Four levers on a 40 mm shaft lift a finished scaffold post out of its welding lane and swing 93 degrees, so that it rolls away along blades bolted to them. From the shaft's axis, with x toward the post and z up, the waiting post (60.5 mm tube, 122 mm flanges, 20 kg) has its axis at x 95, z 63, and the bed below is at z −64. The lever is welded on a hub's spigot, 64 mm in diameter and 12 mm long; its blade, at its foot 100 mm wide from x −45 to 55, starts at z 70, reaches z 690, weighs 3.5 kg and has two M10 bolts at (−15, 95) and (25, 130). At worst two levers carry the whole post at the blades' tips; eight levers are needed a year.

The post has to lie still, then roll off by itself. It lies in a vee with 30 degree flanks, whose root is directly under its axis. As the lever swings, the post leaves the vee for the straight face at x = 55 and rolls on along the blade. That face is high enough for the flanges: they hang 30.75 mm below it, 24 mm above the level of the shaft's axis, and would clear the 20 mm shaft radius by 4 mm even right over it. As the post starts beyond the shaft and rolls away, they stay at least 28 mm clear.

The back edge is at x = −45. Swung down, its far end comes to z −53, 11 mm above the bed. The lower back corner has a 40 mm radius, so it turns past the bed with 17 mm to spare.

S235 plate, 12 mm thick, matches the spigot and gives the M10 bolts a thread. Half a post, 98 N, at the tip bends the heel to less than 5 N/mm². It is laser cut, and the threads are tapped in a jig.

The part in FreeCAD (millimetres):

```python
"""Arm heel, drawn flat: the origin is on the shaft's axis, x points toward the post, and y is the height that the text calls z."""

import math
import FreeCAD as App
import Part
from FreeCAD import Vector

WORK_D = 60.5
BED = 750
NEAR_W = 1700
SHEET_T = 3
PAD_T = 15
BED_FACE = BED + SHEET_T
PAD_FACE = BED_FACE + PAD_T
LANE_X, LANE_Z, FAR_LANE_X, FAR_LANE_Z = 280, 885, 4310, 985
LANES = {"left": (LANE_X, LANE_Z, 1), "right": (NEAR_W - LANE_X, LANE_Z, -1), "far": (FAR_LANE_X, FAR_LANE_Z, -1)}
BLOCK_H = 49.2
SHAFT_Z = PAD_FACE + BLOCK_H
ARM_X = 185
HUB_SPIGOT = 64
LEVER_T = 12
LEVER_R = 45
POCKET_DROP, POCKET_IN, POCKET_LIP = 5, 30, 26
ROLL_H = 55  # the post rolls this high over a shaft, so that its flanges clear it
BLADE_BOLTS = [(-15, 95), (25, 130)]


def sin(angle):
    return math.sin(math.radians(angle))


def cos(angle):
    return math.cos(math.radians(angle))


def tan(angle):
    return math.tan(math.radians(angle))


def outline(*corners):
    """A polygon through (x, y) corners; a third number rounds its corner."""
    points = [Vector(c[0], c[1], 0) for c in corners]
    starts, ends, arcs = [], [], []
    for i, corner in enumerate(corners):
        p = points[i]
        if len(corner) == 2:
            starts.append(p)
            ends.append(p)
            arcs.append(None)
            continue
        radius = corner[2]
        u = (points[i - 1] - p).normalize()
        v = (points[(i + 1) % len(points)] - p).normalize()
        half = u.getAngle(v) / 2
        start = p + u * (radius / math.tan(half))
        end = p + v * (radius / math.tan(half))
        middle = p + (u + v).normalize() * (radius / math.sin(half) - radius)
        starts.append(start)
        ends.append(end)
        arcs.append(Part.Arc(start, middle, end).toShape())
    edges = []
    for i, arc in enumerate(arcs):
        if arc:
            edges.append(arc)
        edges.append(Part.LineSegment(ends[i], starts[(i + 1) % len(starts)]).toShape())
    return Part.Face(Part.Wire(edges))


def circles(d, points, t):
    """Round holes through a plate."""
    return [Part.makeCylinder(d / 2, t, Vector(x, y, 0)) for x, y in points]


def pocket(x, z, out, end):
    """The vee in a lever that cradles a post centred on (x, z): its lip, its root, and where the flank, which rises at the angle out, reaches x = end."""
    half = (POCKET_IN + out) / 2
    depth = WORK_D / 2 / cos(half)
    root = (x + depth * sin(half - out), z - depth * cos(half - out))
    return [(root[0] + POCKET_LIP, root[1] + POCKET_LIP * tan(POCKET_IN)), root, (end, root[1] + (root[0] - end) * tan(out))]


def lever(*corners, holes=(), t=LEVER_T):
    """A plate that is welded on a hub's spigot."""
    plate = outline(*corners).extrude(Vector(0, 0, t))
    cutters = circles(HUB_SPIGOT + 0.4, [(0, 0)], t)
    for d, points in holes:
        cutters += circles(d, points, t)
    return plate.cut(cutters)


def cradle(lane, pivot, out, end):
    """A post lies in it POCKET_DROP under the lane's axis, on which it is welded."""
    x, z, _ = LANES[lane]
    return pocket(x - pivot, z - POCKET_DROP - SHAFT_Z, out, end)


lip, root, back = cradle("left", ARM_X, POCKET_IN, ROLL_H)

result = lever((-LEVER_R, -LEVER_R, 40), (60, -LEVER_R, 20), (lip[0] + 10, 10, 10), (lip[0] + 10, lip[1]), lip, root, back, (ROLL_H, 155, 8), (-LEVER_R, 155, 8), holes=[(10, BLADE_BOLTS)])
Part.show(result)
```
